- Parts leave a feeder bowl through its wall and travel round the outside on a flat ledge. This piece guides their inner side and stops them turning crosswise.
- Datum: the ledge's top face, and the point where the bowl's axis meets it. The ledge slopes 5 degrees, down towards 270 degrees; the radii of ledge and fence lie in its plane.
- Ledge: stainless, from 148.8 to 184 mm radius, ending at 270 degrees with a straight tail of 7 mm.
- Outer fence: inner face at 178 mm radius.
- Parts arrive near 134 degrees along a deflector of 147 mm radius, centred 38 mm from the axis towards 210 degrees.
- Part: 22 x 15 x 15 mm, with 2 mm chamfers.
- The bowl's outside is at 148 mm radius.
- 60 Hz vibration; lined with polyurethane. Ten a year.

The guide face stands at 160.5 mm radius, which leaves a lane of 17.5 mm to the fence. A 15 mm wide part, 22 mm long, still clears it by about 2 mm on the curve. Lying across, 22 mm does not fit.

The start must not catch arriving parts. From 134 degrees the outer face follows the deflector's own 147 mm arc, and the kerb grows from about 1.5 mm wide to its full 10.5 mm near 147 degrees. From there it runs concentric to 270 degrees and on along the straight tail.

It is 6 mm high, enough to bear on the part's side above its 2 mm chamfer. Its inner face, at 150 mm, stays off the bowl: with the ledge's slope, 1.3 mm is left at the tightest spot.

The shape is flat, so it is laser-cut in one piece from 6 mm stainless steel 304, which welds to the ledge.

CAD program (build123d, mm):

```python
"""Ledge kerb."""

from build123d import *

UP = (0, 0, 1)
RIGHT = (1, 0, 0)
STANDING = (Align.CENTER, Align.CENTER, Align.MIN)
CORNER = (Align.MIN, Align.MIN, Align.MIN)


def facing(way, x=0, y=0, z=0):
    """A place whose z points along way; on an upright face its y points up."""
    across = Vector(UP).cross(Vector(way))
    return Plane((x, y, z), x_dir=across if across.length > 1e-6 else RIGHT, z_dir=way).location


DEFLECTOR_R = 147
EXIT_CENTRE = Rot(0, 0, 210) * Pos(38, 0, 0) * Rot(0, 0, -210)  # of the arc along which deflector and kerb lead the parts out at 15 degrees
LEDGE_TAIL = 7
LEDGE_TO = 270
KERB_IN, KERB_OUT, KERB_T, KERB_FROM, KERB_LEAD = 150, 160.5, 6, 134, 20


def block(x0, x1, y0, y1, z0, z1, mode=Mode.ADD):
    with Locations((min(x0, x1), min(y0, y1), min(z0, z1))):
        Box(abs(x1 - x0), abs(y1 - y0), abs(z1 - z0), align=CORNER, mode=mode)


def pin(d, length, start=(0, 0, 0), way=UP, mode=Mode.ADD):
    with Locations(facing(way, *start)):
        Cylinder(d / 2, length, align=STANDING, mode=mode)


def outline(points, plane=Plane.XY):
    """A sketch of a polygon; a third number rounds that corner."""
    with BuildSketch(plane) as sketch:
        Polygon(*[point[:2] for point in points], align=None)
        for x, y, radius in (point for point in points if len(point) == 3):
            fillet(sketch.vertices().sort_by_distance((x, y, 0))[0], radius)
    return sketch.sketch


def oblong(x0, x1, y0, y1, *radius):
    return [(x, y, *radius) for x, y in ((x0, y0), (x1, y0), (x1, y1), (x0, y1))]


def turned(points, start=0, end=360, mode=Mode.ADD):
    """Revolves a profile of (radius, z) about z."""
    revolve(outline(points, Plane.XZ.rotated((0, 0, start))), Axis.Z, end - start, mode=mode)


with BuildPart() as part:
    turned(oblong(KERB_IN, KERB_OUT, 0, KERB_T), KERB_FROM, KERB_FROM + KERB_LEAD)
    pin(2 * DEFLECTOR_R, KERB_T, EXIT_CENTRE.position, UP, Mode.INTERSECT)
    turned(oblong(KERB_IN, KERB_OUT, 0, KERB_T), KERB_FROM + KERB_LEAD, LEDGE_TO)
    block(0, LEDGE_TAIL, -KERB_OUT, -KERB_IN, 0, KERB_T)

result = part.part
```
